We need the guides that keep a robot's battery in line while it is slid in and out, and that hold it sideways on the road. The pack is 150 mm wide, 295 long and weighs 16 kg. It slides on a flat 3 mm aluminium plate.

Datum: the plate's top, with the pack centred on x = 0 and y = 0. It leaves toward −y, where the plate ends at y = −313. It should be guided from its far end, y = 147.5, almost to that edge. Hard braking pushes it along x with about 130 N. Servo motors come down to 4 mm above the plate from x = ±100 outward, so stay inside that. The guides must be removable from below. The place is dry but dusty, and a technician must find the entrance without looking. Two per robot, 40 a year.

The load is small, so this can be plain bar: 10 wide and 8 high in 6061-T6, sawn to length and left bare in its dry bay. It is 450 mm long along its middle, and its inner face runs from y = 139.25 to −300.75. That stops 8 mm short of the stowed pack's far end, and still holds 287 of its 295 mm.

With its centre at x = 80.5, the inner face leaves 0.5 mm beside the pack. The outer face is at 85.5, well clear of the motors at 100.

Both ends are sawn at 45°, with the short side toward the battery, so the mouth is wider than the pack and leads it in. A cut only 20° off square faces the pack almost squarely: at a friction of 0.3 only 6% of the force on that face pushes sideways, so the pack stops there. At 45° half of that force does. The long side is 460 mm, which leaves 1.9 mm of metal between each end thread and the cut. As both ends slant alike, the same bar turned round serves the other side.

Three M5 threads go right through the height, one in the middle and one 218.75 mm to each side. Screws come up through the plate, and nothing stands in the battery's way. An M5 thread leaves 2.5 mm of metal on each side, which is enough for 130 N over three screws.

The model, in CadQuery:

```python
"""Battery guide, drawn about its own middle, with z = 0 on the plate's top. It stands at x = 80.5, y = -80.75 from the brief's datum; a second one,
turned round, stands at x = -80.5. The battery slides out between them, toward -y. The short side of the mitred ends faces the battery."""

import math
import cadquery as cq

SHEET = 2
SKIRT_Y = 314
TUBE = 25
RAIL_Y = SKIRT_Y - SHEET - TUBE / 2
BATTERY = (150, 295, 195)
BATTERY_BAR = (10, 8)
BELLY_Y = SKIRT_Y - 1
BAR_Y = (4 - BELLY_Y, BATTERY[1] / 2)

BAR_HOLES = [(0, n * (sum(BAR_Y) / 2 + RAIL_Y)) for n in (-1, 0, 1)]

BAR_L, BAR_MITRE = 450, 45  # length along its middle, 460 on the long side; a blunter mitre would stop the battery

w, h = BATTERY_BAR
lean = w / 2 * math.tan(math.radians(BAR_MITRE))
bar = (
    cq.Workplane("XY")
    .polyline([(w / 2, -BAR_L / 2 - lean), (w / 2, BAR_L / 2 + lean), (-w / 2, BAR_L / 2 - lean), (-w / 2, lean - BAR_L / 2)])
    .close()
    .extrude(h)
    .faces(">Z")
    .workplane(origin=(0, 0, h))
    .pushPoints(BAR_HOLES)
    .hole(5)  # tapped M5
)

result = bar
```
